- Large wheel of the first stage in a track drive; it turns a layshaft at 500 rpm in grease.
- Mates with a motor pinion: module 0.8, 12 teeth, 20°, profile shift +0.3, centres 33.6 apart.
- Datum: the wheel's face toward the motor.
- Sits on a ground shaft seat of 10.025 mm. The shaft's own pinion starts at 8.5 and serves as the stop.
- Torque to the shaft: 9.3 N m at peak, both ways.
- Room: radius 31 round the axis. The end of a 20 mm shaft, 39 away, starts at 6.5. A larger wheel starts at 9.3 and reaches within 5.8 of the axis.
- 600 a year.

Centres of 33.6 mm with a 12-tooth pinion at module 0.8 give 72 teeth, a 6:1 step. The pinion is shifted out by 0.3, so the wheel is shifted in by 0.3. Its tip diameter is then 58.7 mm, inside the 62 mm room.

The tip circle overlaps the end of the neighbouring shaft, so the teeth must stop before 6.5 mm. They are 6 mm wide. At 9.3 N m the tooth force is 9.3 / 0.0288 = 323 N.

A boss of 20 mm runs on to 8.5 mm, where it meets the shaft's pinion and gives the press fit its length. The bore is 10 mm on a 10.025 seat. I estimate that this grip holds 35 N m, so no key is cut into such a thin boss.

The blank is turned from 16MnCr5, hobbed and case hardened, and the bore is ground last. The boss's foot is coned by 1 mm to ease the quench.

The part in build123d (millimetres):

```python
"""First gear. Pressed on the layshaft, up to its pinion. The fit holds 35 N m; the drive's peak asks 9.3."""

import math
from build123d import *

SIDES = (1, -1)  # the two flanks of a tooth
UP = (0, 0, 1)
MODULE_1 = 0.8
WHEEL_1 = 72
WHEEL_1_W = 6
SHIFT, BACKLASH = 0.3, 0.06  # pinions are shifted out, wheels in
LAY_SEAT_D = 10
WHEEL_1_HUB = (20, 8.5)
SMALL_LEAD_IN = 0.3


def polar(r, degrees, about=(0, 0)):
    return (about[0] + r * math.cos(math.radians(degrees)), about[1] + r * math.sin(math.radians(degrees)))


def half_section(*points):
    """Half the section of a round piece, from (radius, z) points, to be revolved about z."""
    with BuildSketch(Plane.XZ, mode=Mode.PRIVATE) as section:
        with BuildLine():
            Polyline(*points, close=True)
        make_face()
    return section.sketch


def tip_diameter(module, teeth, shift):
    return module * (teeth + 2 + 2 * shift)


def gear_outline(module, teeth, shift):
    """Involute spur gear, 20 degrees, with a tooth on +x."""
    pressure = math.radians(20)
    pitch_r, tip_r = module * teeth / 2, tip_diameter(module, teeth, shift) / 2
    base_r, root_r = pitch_r * math.cos(pressure), tip_r - 2.25 * module
    thick = module * (math.pi / 2 + 2 * shift * math.tan(pressure)) - BACKLASH

    def half_angle(r):
        roll = math.acos(min(base_r / r, 1))
        return math.degrees(thick / (2 * pitch_r) + math.tan(pressure) - pressure - math.tan(roll) + roll)

    low = max(base_r, root_r + 0.2 * module)
    radii = [low + (tip_r - low) * f for f in (0, 0.15, 0.4, 0.7, 1)]
    step, foot = 360 / teeth, half_angle(low) + math.degrees(0.08 * module / root_r)
    with BuildLine(mode=Mode.PRIVATE) as tooth:
        for hand in SIDES:
            Line(polar(root_r, hand * foot), polar(low, hand * half_angle(low)))
            Spline(*[polar(r, hand * half_angle(r)) for r in radii])
        CenterArc((0, 0), tip_r, -half_angle(tip_r), 2 * half_angle(tip_r))
        CenterArc((0, 0), root_r, foot, step - 2 * foot)
    return Face(Wire([edge.rotate(Axis.Z, k * step) for k in range(teeth) for edge in tooth.edges()]))


def mouth_of(builder, centre, d):
    """The edge where a bore of about this diameter begins."""
    return min(builder.edges().filter_by(GeomType.CIRCLE), key=lambda edge: (edge.arc_center - centre).length + abs(edge.radius - d / 2))


def gear_boss(d, top, face):
    """A gear's boss as (radius, z), from its top down to the wheel's face; its foot is eased for the quench."""
    return [(d / 2, top), (d / 2, face + 1), (d / 2 + 1, face)]


with BuildPart() as gear:
    extrude(gear_outline(MODULE_1, WHEEL_1, -SHIFT), WHEEL_1_W, dir=UP)
    revolve(half_section((0, WHEEL_1_W), *gear_boss(*WHEEL_1_HUB, WHEEL_1_W)[::-1], (0, WHEEL_1_HUB[1])), Axis.Z)
    Hole(LAY_SEAT_D / 2)
    chamfer(mouth_of(gear, (0, 0, WHEEL_1_HUB[1]), LAY_SEAT_D), SMALL_LEAD_IN)

result = gear.part
```
